Each cassette lift hangs through an opening in the asher's machine table. Design the flange that carries it, 48 a year. Origin: the lead screw's axis at the table's top; y points away from the lift's spine.

- Table, 12 mm aluminium: opening 110 mm in x, 174 mm in y, centred at y = 12. Two 6 mm dowels at (−63, −60) and (63, 84) stand 8 mm proud.
- Spine: 80 × 12 mm, hangs from the flange at y = −62 to −50.
- Lifting post: 60 × 15 mm, slides through at y = −34 to −19.
- Screw: its top runs in a 22 × 7 mm ball bearing, flush with the table's top and upward.
- Stop buffer: 10 mm across, under the flange at x = 18.
- Cassette sensor: M8 × 1, upright at y = 86.

A neighbour stands at x = 83, and the platform comes down to 70 mm. Running into its stops, the drive loads bearing or buffer upward with 300 N.

The flange holds bearing, spine and sensor together, so I mill it from one 6061 plate, 10 mm thick, and anodise it black. At 144 × 208 mm it rests on 17 mm of table all round the opening. Four M6 screws hold it.

A reamed hole fits one dowel. The other gets a slot that points at the first, so small errors in their spacing don't jam it.

The bearing enters a 22 mm seat from below, under a 3 mm lip with an 18 mm hole. The lip takes the upward push: 300 / (π × 22 × 3) = 1.4 MPa in shear.

The post's opening is 66 × 21 mm, 3 mm clear on each side. Beside it 78 mm of plate remain. If the spine side alone held the buffer's push, the moment would be 300 × 37 N mm, or 8.5 MPa.

Three M5 screws carry the spine. The sensor screws into a tapped hole. There is also an 84 × 40 mm opening in front of the bearing.

CAD program (CadQuery, mm):

```python
"""Elevator flange."""

from math import atan2, degrees
import cadquery as cq

CLEARANCE = {2.5: 2.9, 3: 3.4, 4: 4.5, 5: 5.5, 6: 6.6, 8: 9}
SPINE_Y, SPINE_T, SLIDE_Y, SLIDE_T = -50, 12, -34, 15
POST_W = 60
ELEVATOR_OPENING, ELEVATOR_FLANGE_T = (110, 174, 0, 12), 10
DOWEL_SEAT = 6.03
ELEVATOR_DOWELS = [(-63, -60), (63, 84)]
CASSETTE_SENSOR_Y = 86  # it sees the H-bar through the lowered platform


def grid(dx, dy, x=0, y=0):
    return sorted({(x + i * dx / 2, y + j * dy / 2) for i in (-1, 1) for j in (-1, 1)})


def block(x0, x1, y0, y1, z0, z1, r):
    """A rectangular boss or pocket along z, with corner radius r."""
    return (
        cq.Workplane("XY", origin=(0, 0, z0))
        .moveTo((x0 + x1) / 2, (y0 + y1) / 2)
        .rect(x1 - x0, y1 - y0)
        .extrude(z1 - z0)
        .edges("|Z")
        .fillet(r)
    )


ELEVATOR_SCREWS = grid(ELEVATOR_OPENING[0] + 16, ELEVATOR_OPENING[1] + 16, *ELEVATOR_OPENING[2:])
SPINE_SCREWS = [(x, SPINE_Y - SPINE_T / 2) for x in (-30, 0, 30)]


def make_elevator_flange():
    w, h, _, y = ELEVATOR_OPENING
    t = ELEVATOR_FLANGE_T
    first, second = ELEVATOR_DOWELS
    dowel_angle = degrees(atan2(second[1] - first[1], second[0] - first[0]))

    flange = (
        block(-w / 2 - 17, w / 2 + 17, y - h / 2 - 17, y + h / 2 + 17, 0, t, 5)
        .cut(block(-POST_W / 2 - 3, POST_W / 2 + 3, SLIDE_Y - 3, SLIDE_Y + SLIDE_T + 3, 0, t, 5.5))
        .cut(block(-42, 42, 35, CASSETTE_SENSOR_Y - 11, 0, t, 8))
    )
    return (
        flange
        .pushPoints([(0, CASSETTE_SENSOR_Y)]).circle(8 / 2).cutBlind(t)
        .pushPoints([(0, 0)]).circle(22 / 2).cutBlind(7)
        .pushPoints([(0, 0)]).circle(18 / 2).cutBlind(t)
        # A reamed hole for one dowel, and for the other a slot that points at it.
        .pushPoints([first]).circle(DOWEL_SEAT / 2).cutBlind(t)
        .pushPoints([second]).slot2D(DOWEL_SEAT + 2, DOWEL_SEAT, dowel_angle).cutBlind(t)
        .pushPoints(ELEVATOR_SCREWS).circle(CLEARANCE[6] / 2).cutBlind(t)
        .pushPoints(SPINE_SCREWS).circle(CLEARANCE[5] / 2).cutBlind(t)
    )


result = make_elevator_flange()
```
